- Joins a bought hose coupling to the handle of an air hammer.
- Handle side: a flat boss face, 38 mm across, with a parallel G3/4 thread 17 mm deep. The air way behind it is 14 mm wide.
- Coupling side: a female G3/4 thread in a flat-ended body, 32 mm across flats. Inside, a 3 mm rubber washer lies with its near face 13.5 mm from the mouth; the bushing's end has to press it.
- Both threads get threadlocker, which is the only seal on the handle side.
- Loads: air at 6.3 bar, the hose dragging sideways, and tightening with a spanner.
- Wet, dirty sites.
- 3,000 a year.

Both neighbours have the same thread, so the bushing is alike at both ends and cannot be fitted the wrong way round. It is sawn from 32 mm hexagon bar, the coupling's own spanner size, and only the ends need turning. The steel is free-cutting 11SMnPb30, nickel plated against the wet.

Each thread reaches 14 mm from the hexagon. That presses the coupling's washer by 0.5 mm and stays within the handle's 17 mm. The hexagon between them is 9 mm thick, for the spanner.

Next to the hexagon each thread ends in a relief, 3 mm wide and 23.6 mm in diameter, so that the flat faces close on boss and coupling and take the hose's side pull. The 16 mm bore is wider than the air way behind it and leaves 3.8 mm of wall at the reliefs.

CAD program (CadQuery, mm):

```python
"""Inlet bushing."""

import math

import cadquery as cq

PIPE_D = 26.44
NIPPLE_AF, NIPPLE_HEX_L = 32, 9
NIPPLE_THREAD_L, NIPPLE_RELIEF_D, NIPPLE_RELIEF_W, NIPPLE_BORE = 14, 23.6, 3, 16
NIPPLE_END = NIPPLE_HEX_L / 2 + NIPPLE_THREAD_L


def turned(profile):
    """A body about Z through corners (diameter, z)."""
    return cq.Workplane("XZ").polyline([(d / 2, z) for d, z in profile]).close().revolve(360, (0, 0, 0), (0, 1, 0))


def nipple_profile():
    """One half, from its end to the hexagon's corners; the hexagon's middle is at z = 0."""
    face = NIPPLE_HEX_L / 2
    return [
        (PIPE_D - 3, NIPPLE_END),
        (PIPE_D, NIPPLE_END - 1.5),
        (PIPE_D, face + NIPPLE_RELIEF_W),
        (NIPPLE_RELIEF_D, face + NIPPLE_RELIEF_W),
        (NIPPLE_RELIEF_D, face),
        (NIPPLE_AF - 1, face),
        (NIPPLE_AF + 6, face - 2),
    ]


bushing = (
    cq.Workplane("XY")
    .polygon(6, NIPPLE_AF / math.cos(math.pi / 6))
    .extrude(NIPPLE_END)
    .intersect(turned([(NIPPLE_BORE, NIPPLE_END), *nipple_profile(), (NIPPLE_AF + 6, 0), (NIPPLE_BORE, 0)]))
    .mirror("XY", union=True)
)

result = bushing
```
